- Carries the glass code disc of a motor's encoder on the end of the shaft. 6,000 a year.
- Datum: the shim face that the hub rests on; sizes run rearward.
- Shaft tip: 5.99 mm across, reaching 6.7 past the datum, with an M3 thread in its end.
- Disc: soda-lime glass, 26 across, 1 thick, bore 10, bonded on. Its front face belongs at 4.9, and its tracks must run true within 0.005.
- In front of the disc, a fixed board leaves a radius of 6 free, up to 3.7. A sensor chip, from 7.2 radius outward, ends 0.3 short of the glass.
- Behind the disc, a light beam starts at 7.7 radius. A circuit board lies at 14, with an 11.5 hole on the axis.
- Through that hole, the hub must be turned to its angle and then locked while the encoder runs.
- Up to 85 °C.

The glass decides the material. Stainless steel 420 grows only about 1×10⁻⁶ per kelvin more than soda-lime glass. Aluminium would grow about 14×10⁻⁶ more and press on the bore several times as hard.

Truth starts on the lathe: bore, disc seat and flange face are turned in one chucking. The seat is 9.98 mm, which leaves 0.02 mm in the disc's bore for trimming the run-out before the glue cures. The disc goes on from the front against a 14 mm flange, whose face at 5.9 puts the glass at 4.9. The flange stays 0.7 mm inside the light beam.

The bore is then honed to its own shaft tip with 0.001 to 0.002 mm of play, which makes it 5.991 to 5.992 mm on a 5.99 mm tip. A plain 6 mm bore would miss the 0.005 mm of run-out: with 0.01 mm of play, the hub could sit 0.005 mm off centre and add 0.01 mm of run-out, however well the disc is trimmed. The honed bore adds 0.002 mm at most, and the disc is trimmed to 0.003 mm of run-out about that bore; together they stay within 0.005 mm. The last 1 mm of the bore is relieved to 6.4 mm, so that the hone can run out before the floor. From the honing on, each hub stays with its shaft.

In front, the barrel is 9 mm across and clears the board by 1.5 mm. The bore is 7.5 mm deep, so the shaft tip never touches its floor and the M3 screw pulls the hub onto the shim. Two flats, 8 mm apart on the rear end, take a tubular key through the board's hole.

The model, in OpenSCAD:

```openscad
// Disc hub.

$fn = 96;
eps = 0.01;

CLEAR_M3 = 3.4;
FRONT_L = 47;
FRAME_L = 94;
BRACKET_AT = FRONT_L + FRAME_L;
BRACKET_T = 6.5;
STEP_H = 2.5;
PLATEAU_H = 2;
SEAM_AT = BRACKET_AT + BRACKET_T + STEP_H;
TIP_D = 6;
TIP_PLAY = 0.01;  // the shaft tip is ground this much under TIP_D
HONED_PLAY = 0.0015;  // the bore is honed to its own shaft tip, with 0.001 to 0.002 of play
HUB_BORE_D = TIP_D - TIP_PLAY + HONED_PLAY;
HONE_RELIEF = [6.4, 1];  // diameter and width, at the bore's floor
TIP_AT = 154.2;
TIP_L = 7;
BASE_AT = SEAM_AT + PLATEAU_H;
BASE_T = 5;
HOLDER_AT = BASE_AT + BASE_T;
INSULATOR_T = 0.2;
DETECTOR_AT = HOLDER_AT + INSULATOR_T;
DETECTOR_T = 1;
CHIP_H = 0.9;
CODE_GAP = 0.3;
CODE_AT = DETECTOR_AT + DETECTOR_T + CHIP_H + CODE_GAP;
CODE_T = 1;
CODE_PLAY = 0.02;
SHIM = [6, 12, 0.3];  // DIN 988, picked from 0.1 to 0.5 to set the disc's gap
DISC_HUB_AT = TIP_AT + SHIM[2];
DISC_HUB_D = 10;
DISC_BARREL_D = 9;
DISC_FLANGE = [14, 1];  // diameter and thickness
DISC_HUB_END = 2;
DISC_HUB_AF = 8;

CODE_Z = CODE_AT - DISC_HUB_AT;
DISC_HUB_BORE_L = TIP_L + 0.5;
DISC_HUB_L = DISC_HUB_BORE_L + DISC_HUB_END;
FLANGE_Z = CODE_Z + CODE_T;
CODE_SEAT_R = (DISC_HUB_D - CODE_PLAY) / 2;

// Corners (radius, z) of the half section
DISC_HUB_FRONT = [
    [DISC_BARREL_D / 2 - 0.3, 0],
    [DISC_BARREL_D / 2, 0.3],
    [DISC_BARREL_D / 2, CODE_Z - 1],
    [CODE_SEAT_R, CODE_Z - 0.3],
    [CODE_SEAT_R, FLANGE_Z],
    [DISC_FLANGE[0] / 2, FLANGE_Z]
];
DISC_HUB_REAR = [
    [DISC_FLANGE[0] / 2, FLANGE_Z + DISC_FLANGE[1]],
    [DISC_HUB_D / 2, FLANGE_Z + DISC_FLANGE[1]],
    [DISC_HUB_D / 2, DISC_HUB_L - 0.4],
    [DISC_HUB_D / 2 - 0.4, DISC_HUB_L]
];
// from the rear face back down to the mouth of the bore
DISC_HUB_INSIDE = [
    [CLEAR_M3 / 2, DISC_HUB_L],
    [CLEAR_M3 / 2, DISC_HUB_BORE_L],
    [HONE_RELIEF[0] / 2, DISC_HUB_BORE_L],
    [HONE_RELIEF[0] / 2, DISC_HUB_BORE_L - HONE_RELIEF[1]],
    [HUB_BORE_D / 2, DISC_HUB_BORE_L - HONE_RELIEF[1]],
    [HUB_BORE_D / 2, 0.3],
    [HUB_BORE_D / 2 + 0.3, 0]
];

module hub() {
    difference() {
        rotate_extrude()
            polygon(concat(DISC_HUB_FRONT, DISC_HUB_REAR, DISC_HUB_INSIDE));

        // wrench flats
        for (a = [0, 180])
            rotate([0, 0, a])
                translate([-DISC_HUB_D, DISC_HUB_AF / 2, DISC_HUB_BORE_L])
                    cube([2 * DISC_HUB_D, DISC_HUB_D, DISC_HUB_END + eps]);
    }
}

hub();
```
